A sounder beacon sits under the deck of a rail cart and looks out at the far end. It needs something to screw into. All sizes count from the beacon's axis, which is horizontal, and from its seating face.

- Beacon: 70 mm diameter base, 190 g, with an M16 × 1.5 stem 12 mm long. Its lead leaves through the stem.
- Deck underside: 38 mm above the axis; the part is welded there.
- A steel conduit for the lead ends 16 mm behind the seating face, on the same axis.
- The beacon must seat flat and be replaceable from the open end without a second spanner behind.
- Knocks and vibration from steel wheels on the rails; oily dust.
- 30 a year.

A nut behind the plate would need a second spanner, and a 12 mm stem has no length to spare for one. The plate itself is therefore tapped M16 × 1.5. At 8 mm thick it gives about five turns of thread, and the stem's last 4 mm stands out behind, still clear of the conduit's end, so the lead passes straight across. The thread alone does not keep the beacon from working loose under vibration. Its stem therefore goes in with a little neutral-cure silicone, which holds it and still lets it be unscrewed; threadlocker can crack the stem's ABS.

The plate is 70 mm wide, as wide as the beacon's base, and reaches 35 mm below the axis, so the base is backed all round. The two lower corners are rounded to 20 mm. The square top edge meets the deck. Its weld goes on the conduit's side only, which keeps the seating face flat.

With 190 g to carry, strength does not decide anything. S235 welds to the deck and is painted with it; the blank is laser-cut, then drilled and tapped.

The part in FreeCAD (millimetres):

```python
"""Alarm plate, drawn lying flat: the deck is toward +y and the conduit toward +z. The beacon screws in at the origin and seats on z = 0."""

import FreeCAD as App
import Part
from FreeCAD import Vector

FLANGE_H = 15  # of the wheels
RAIL = FLANGE_H  # level of the rail heads
DECK_TOP = RAIL + 200
HEAVY = 20
LIGHT = 8
DECK_UNDER = DECK_TOP - HEAVY
ALARM_Z = RAIL + 142
ALARM_D = 70

plate = Part.makeBox(
    ALARM_D,
    DECK_UNDER - ALARM_Z + ALARM_D / 2,
    LIGHT,
    Vector(-ALARM_D / 2, -ALARM_D / 2, 0),
)
corners = [
    e for e in plate.Edges
    if abs(e.CenterOfMass.z - LIGHT / 2) < 1e-6 and e.CenterOfMass.y < 0
]
plate = plate.makeFillet(20, corners)
plate = plate.cut(Part.makeCylinder(16 / 2, LIGHT))

result = plate
Part.show(result)
```
